We need a part that bridges the top opening of a robot's hull, between a removable deck behind and a raised cover ahead. Both seal on it, and it takes the cover's two rear screws.

Measure heights from the hull's top face and distances forward from the rear face of the cross beam. The opening is 248 mm wide, between 2 mm flanges of 5052 sheet. The beam, also 5052, is 3 mm thick and ends 2 mm below the top face. The deck's foam lies from 0.5 to 5.5 mm and its lip stands from 7 to 10 mm. The cover's foam lies from 11 to 18 mm. The cover's rear wall has its inner face at 14.2 mm, with M4 screws 102 mm each side of the middle and 12.5 mm up. Its roof is 23 mm up inside.

Rain and hosing must stay out. 120 a year.

Two gaskets need one flat, unbroken face, and the screws need something upright behind the cover's wall. One bent strip gives both. I cut it from 2 mm 5052, like the hull, so that it lies flush with the flanges and welds to them and to the beam below; it is then powder coated with the hull. Both foams and the deck's lip cross the welds to the flanges, so these run the full length of the joint and are ground flush on top before coating.

The flat part starts 2 mm behind the beam's face and runs under both foams. It then turns up, with a 3 mm inside radius, into an upstand whose front face is at 24.2 mm. That is 10 mm from the cover's wall, the length of a stock M4 standoff. Two 7.1 mm holes take these standoffs, pressed in, so the screws pull the cover against a firm stop and no thread is cut in thin sheet. The upstand ends 20.2 mm up, 2.8 mm under the cover's roof.

The model, in FreeCAD:

```python
"""Cross strip. Carries the gaskets of deck and cover; the posts in its upstand take the cover's rear screws.

Y is forward and Z up; the beam's rear face is at y = 140 and the hull's top face at z = 202.
"""

import math

import FreeCAD as App
import Part
from FreeCAD import Vector

STANDOFF_D = {3: 4.2, 4: 7.1}
HULL_T = 2
HULL_BEND = 3
RIM_Z = 202
OPENING_X = 124
UNDER_RIM = RIM_Z - HULL_T
STRIP_Y = 138
COVER_REAR = 153
COVER_T = 1.2
COVER_POST = 25
COVER_Z = UNDER_RIM + COVER_POST + COVER_T
COVER_SCREW_Z = 214.5
COVER_REAR_SCREWS = [(s * 102, COVER_SCREW_Z) for s in (1, -1)]
TRAY_POST = 10


def point(y, z):
    """A point of the profile, at the strip's left end."""
    return Vector(-OPENING_X, y, z)


def bend(r, start, end):
    """The quarter arc of radius r about the bend's axis."""
    middle = point(bend_y + r * math.sqrt(0.5), bend_z - r * math.sqrt(0.5))
    return Part.Arc(start, middle, end).toShape()


face, top = COVER_REAR + COVER_T + TRAY_POST - HULL_T, COVER_Z - 4
bend_y, bend_z = face - HULL_BEND, RIM_Z + HULL_BEND

profile = Part.Wire([
    bend(HULL_BEND + HULL_T, point(bend_y, UNDER_RIM), point(face + HULL_T, bend_z)),
    Part.LineSegment(point(face + HULL_T, bend_z), point(face + HULL_T, top)).toShape(),
    Part.LineSegment(point(face + HULL_T, top), point(face, top)).toShape(),
    Part.LineSegment(point(face, top), point(face, bend_z)).toShape(),
    bend(HULL_BEND, point(face, bend_z), point(bend_y, RIM_Z)),
    Part.LineSegment(point(bend_y, RIM_Z), point(STRIP_Y, RIM_Z)).toShape(),
    Part.LineSegment(point(STRIP_Y, RIM_Z), point(STRIP_Y, UNDER_RIM)).toShape(),
    Part.LineSegment(point(STRIP_Y, UNDER_RIM), point(bend_y, UNDER_RIM)).toShape(),
])
strip = Part.Face(profile).extrude(Vector(2 * OPENING_X, 0, 0))

for x, z in COVER_REAR_SCREWS:
    strip = strip.cut(Part.makeCylinder(STANDOFF_D[4] / 2, HULL_T + 2, Vector(x, face - 1, z), Vector(0, 1, 0)))

result = strip
Part.show(result)
```
